- Rests on the top edge of a loader's frame and carries an 18 kg wafer-cassette lift while its bolts are put in. It stays on afterwards.
- Heights are from the frame's top edge, distances from the frame's front face, sideways from the lift's middle.
- Frame: the plate stands on its edge at height 0, behind the front face.
- Hook angle: a flat face 80 wide, 1.5 in front of the frame's face, that ends at height 28.5. It has M4 threads at heights 6.5 and 22.5, sideways ±30.5.
- Load: 18 × 9.81 = 177 N, straight down on the edge, while the fitter keeps the lift from tipping.
- The plate must be able to settle on the edge before it is tightened.
- Filtered air, 18 to 28 °C, isopropanol.
- 150 a year.

A flat plate is enough here, since the frame pushes up in its own plane. It is milled from 6061 flat bar, 80 wide and 28 high.

The thickness sets how far it reaches over the frame. The hook's face is 1.5 in front, so 6 of plate leaves 4.5 on the edge. Over the full width that is 177 / (80 × 4.5) = 0.5 MPa, which won't mark the frame. At 1.5 thick it would miss the edge altogether.

Four M4 screws share the load, 44 N each. Their holes are 4.5, which gives 0.25 of play each way, so the lower edge can be set down flat on the frame before the screws are tightened.

The model, in FreeCAD:

```python
"""Clamp plate, drawn lying flat.

x is the height above the frame's top edge, y is sideways from the lift's middle, and z runs
back from the hook's face, which is 1.5 in front of the frame's. CLAMP_X and CLAMP_SCREWS
are in the lift's own coordinates, where the frame's top edge is at 138.
"""

import FreeCAD as App
import Part
from FreeCAD import Vector

CLEAR = {2: 2.4, 2.5: 2.9, 3: 3.4, 4: 4.5, 5: 5.5, 6: 6.6}
COL_Z = 51  # the lift's middle, in its own coordinates
HOOK_W = 80
CLAMP_X, CLAMP_T = (138, 166), 6
CLAMP_SCREWS = [(x, COL_Z + s * 30.5) for x in (144.5, 160.5) for s in (-1, 1)]

plate = Part.makeBox(CLAMP_X[1] - CLAMP_X[0], HOOK_W, CLAMP_T, Vector(0, -HOOK_W / 2, 0))
holes = [Part.makeCylinder(CLEAR[4] / 2, CLAMP_T, Vector(x - CLAMP_X[0], z - COL_Z, 0))
         for x, z in CLAMP_SCREWS]

result = plate.cut(holes)
Part.show(result)
```
